We need a lid for a cassette with two reels of steel tape beside a welding gun's lower arm; 60 a year. It keeps spatter off and comes off at every tape change. The operator should see how much tape is left without opening it.

Datum: the supply reel's axis at the cassette's rim, x toward the take-up reel at x = 108. Spools are 104 mm across; their flanges hide the coils, 33 mm across when empty and 100 mm with all 70 m of the 0.1 mm tape, but for six 22 mm windows centred 35 mm from the axis; the highest turning part stands 22 mm above the rim. The rim runs from x = -90 to 166 and y = -85 to 57, narrower on the -y side near the front. A low belt housing branches off to a motor at (178, 81), with an end radius of 28 mm; nothing there rises above the rim. Three posts threaded M4 stand 24 mm above the rim at (-75, -15), (54, 45) and (152, -46). The tape, 12 mm wide and on edge, crosses the front wall twice, at y = 30 on its way out and y = -52 on its way back, the first centred 8 mm above the rim, the second near the rim.

The posts set the height: the roof rests on them at 24 mm, 2 mm above the highest turning part. With 3 mm of wall the hood is 27 mm tall. It follows the cassette's rim all round. Over the belt, where nothing stands up, it drops to a flat 3 mm plate, which saves bulk near the motor.

Three 4.5 mm holes take M4 screws into the posts, few enough for a quick tape change. Two gates, 5 mm wide, are cut up from the front wall's lower edge, so the hood lifts straight off without unthreading the tape. A slot of 30 x 7 mm over each reel shows the coil's edge when a window of the spool stands under it. But the windows show only coils of 48 to 92 mm. With 9.5 m left the supply coil hides behind its flange, and so does the take-up coil, by then about 93 mm across; the first 9.5 m wound up go unseen likewise. There the operator cannot see how much is left, and the spools must change, not the hood: each window needs a notch, 8 mm wide, that runs inward to 18 mm from the axis. Coils then show from 36 mm, with 1.6 m left.

Roof edges are rounded 7 mm outside and 4 mm inside, which keeps the wall even. PA12 is tough and does not conduct. For 60 a year of such an irregular shell, printing avoids a mould.

CAD program (CadQuery, mm):

```python
"""Lower hood. The axes run as in the brief, whose datum lies here at (-224, 13, 40)."""

import math
import cadquery as cq

CLEAR = {3: 3.4, 4: 4.5, 5: 5.5, 6: 6.6, 8: 9, 10: 11}  # clearance holes
THROAT = 525
NOSE_HALF = 25
INNER_EDGE, OUTER_EDGE = ((-THROAT + NOSE_HALF, -43), (-40, -58)), ((-THROAT - NOSE_HALF, 30), (-150, 70))
TAPE_IN = 10.5
TAPE_W = 12
TAPE_PLANE = 48
TAPE_NOSE = 23.5
YAW = 9
SUPPLY = (-224, 13)
TAKE_UP = (-116, 13)
BELT_SPAN = 107.4
BELT_SLANT = 49
TAPE_MOTOR = (TAKE_UP[0] + BELT_SPAN * math.cos(math.radians(BELT_SLANT)), TAKE_UP[1] + BELT_SPAN * math.sin(math.radians(BELT_SLANT)))
CASSETTE_U, CASSETTE_W, CASSETTE_BELLY = (-314, -58), (-49, 70), [(-262, -49, 30), (-218, -72, 50)]  # the lower one has the belly
WALL = 3
RIM_Z = 40
HOOD_Z = 67
LOBE_R = 28
HOOD_SCREWS = [(-299, -2), (-170, 58), (-72, -33)]


def edge_w(side, u, inset=0):
    """The arm's inner (-1) or outer (1) edge at u, moved inward by inset."""
    (u0, w0), (u1, w1) = OUTER_EDGE if side > 0 else INNER_EDGE
    return w0 + (w1 - w0) * (min(u, u1) - u0) / (u1 - u0) - side * inset


SIDES = (1, -1)  # the tape comes by the outer edge and leaves by the inner
DROP = 2 * TAPE_NOSE * math.sin(math.radians(YAW))  # the take-up side lies so much lower, in line with the inner roller


def outline(corners, z):
    """A closed wire at height z through corners (x, y, radius)."""
    wire = cq.Wire.makePolygon([cq.Vector(x, y, z) for x, y, _ in corners], close=True)
    for x, y, radius in corners:
        corner = min(wire.Vertices(), key=lambda v: (v.Center() - cq.Vector(x, y, z)).Length)
        wire = wire.fillet2D(radius, [corner])
    return wire


(front, rear), (inner, outer) = CASSETTE_U, CASSETTE_W
cassette = outline(
    [(front, inner, 11), *CASSETTE_BELLY, (rear, CASSETTE_BELLY[1][1], 14), (rear, outer, 30), (front, outer, 50)],
    RIM_Z,
)

hood = cq.Workplane("XY").add(cassette).toPending().extrude(HOOD_Z - RIM_Z).faces(">Z").edges().fillet(7)

lobe = (
    cq.Workplane("XY", origin=(*TAPE_MOTOR, RIM_Z))
    .transformed(rotate=(0, 0, BELT_SLANT))
    .moveTo(-70, -LOBE_R)
    .lineTo(0, -LOBE_R)
    .threePointArc((LOBE_R, 0), (0, LOBE_R))
    .lineTo(-70, LOBE_R)
    .close()
    .extrude(WALL)
)

room = (
    cq.Workplane("XY")
    .add(cassette)
    .toPending()
    .offset2D(-WALL)
    .extrude(HOOD_Z - WALL - RIM_Z)
    .faces(">Z")
    .edges()
    .fillet(7 - WALL)
)

hood = hood.union(lobe).cut(room)

screw_holes = cq.Workplane("XY", origin=(0, 0, HOOD_Z)).pushPoints(HOOD_SCREWS).circle(CLEAR[4] / 2).extrude(-WALL)
hood = hood.cut(screw_holes)

# Where the tape passes the front wall
for side, drop in zip(SIDES, (0, DROP)):
    w = edge_w(side, CASSETTE_U[0], TAPE_IN)
    gate = cq.Workplane("XY", origin=(CASSETTE_U[0] - 1, w, RIM_Z)).box(
        13, 5, TAPE_PLANE - drop + TAPE_W / 2 + 1 - RIM_Z, centered=(False, True, False)
    )
    hood = hood.cut(gate)

# a sight slot over each coil
sight_slots = (
    cq.Workplane("XY", origin=(0, 0, HOOD_Z))
    .pushPoints([(u, w - 32) for u, w in (SUPPLY, TAKE_UP)])
    .slot2D(30, 7, 90)
    .extrude(-WALL)
)

result = hood.cut(sight_slots)
```
